The pump's piston must stay dry, so its end needs a closed cover that also seals the bore. Heights are from the floor it lands on.

That floor lies in a 14.3 mm well, 3.5 mm deep. The 14.2 mm bore above is at full size from 3.8 mm up. The piston's foot starts at 2 mm. It is 12.5 mm in diameter up to 12 mm, then has an 11.9 mm neck up to 16.3 mm. A 1.5 mm O-ring sits in it at 5.2 mm, in a groove 10.1 mm across, to back up the seal. Trapped air leaves through the piston.

Landing load is 40 N and pressure 1.5 bar, 2.5 in misuse. Rising, suction pulls with up to 16 N and friction with about 12 N.

Concentrated acids and 30% peroxide, 15 to 40 °C, no metals, and no liquid on the rubber. 3,000 a year.

Since no liquid may reach piston or rubber, the seal is a closed cap that snaps over the foot. PFA resists the reagents and stretches enough to snap on, but it creeps, so the O-ring has to keep it loaded. The cap is turned, its lip last, because that edge decides the sealing.

The lip is 14.28 mm across, 0.08 mm over the bore, and 1 mm wide at its crest. It sits directly over the O-ring. Its lower ramp starts at 4.2 mm, so it never drops out of the bore. Inside, 12.6 mm squeezes the 1.5 mm cord to 1.25 mm. The wall is 0.7 mm, thin enough to pass that push on to the lip.

An 11.9 mm bead catches behind the foot. Suction and friction, 28 N together, bear on 11.5 mm² at 2.4 MPa. The mouth opens to 13.4 mm, wider than the O-ring's 13.1 mm, so the ring enters without being cut.

CAD program (OpenSCAD, mm):

```openscad
// Piston seal.

$fn = 96;
eps = 0.01;

LIP_TIGHT = 0.08;
BORE = 14.2;
PISTON_D = 14;
SEAL_H = 16;
SEAL_FLOOR = 2;
SEAL_BEAD = 4;
SEAL_MOUTH = 11.9;
LIP_Z = 5.2;
LIP_W = 1;
LIP_BORE = 12.6;
SEAL_ENTRY = 13.4;  // the seal's lead-in, wider than the O-ring
SEAL_LEAD = 2.1;

SEAL = [
    [PISTON_D - 0.8, 0],
    [PISTON_D, 0.4],
    [PISTON_D, LIP_Z - LIP_W],
    [BORE + LIP_TIGHT, LIP_Z - LIP_W / 2],
    [BORE + LIP_TIGHT, LIP_Z + LIP_W / 2],
    [PISTON_D, LIP_Z + LIP_W],
    [PISTON_D, SEAL_H]
];
SEAL_ROOM = [
    [SEAL_ENTRY, SEAL_H + eps],
    [SEAL_ENTRY, SEAL_H],
    [SEAL_MOUTH, SEAL_H - SEAL_LEAD],
    [SEAL_MOUTH, SEAL_H - SEAL_BEAD],
    [LIP_BORE, SEAL_H - SEAL_BEAD],
    [LIP_BORE, SEAL_FLOOR]
];

// Closes a contour on its axis.
function solid(points) =
    concat([[0, points[0][1]]], points, [[0, points[len(points) - 1][1]]]);

// Revolves a closed contour of [diameter, height] about Z.
module spin(points) {
    rotate_extrude()
        polygon([for (p = points) [p[0] / 2, p[1]]]);
}

// A closed cap that snaps over the piston's foot; the O-ring inside keeps its lip on the bore
difference() {
    spin(solid(SEAL));
    spin(solid(SEAL_ROOM));
}
```
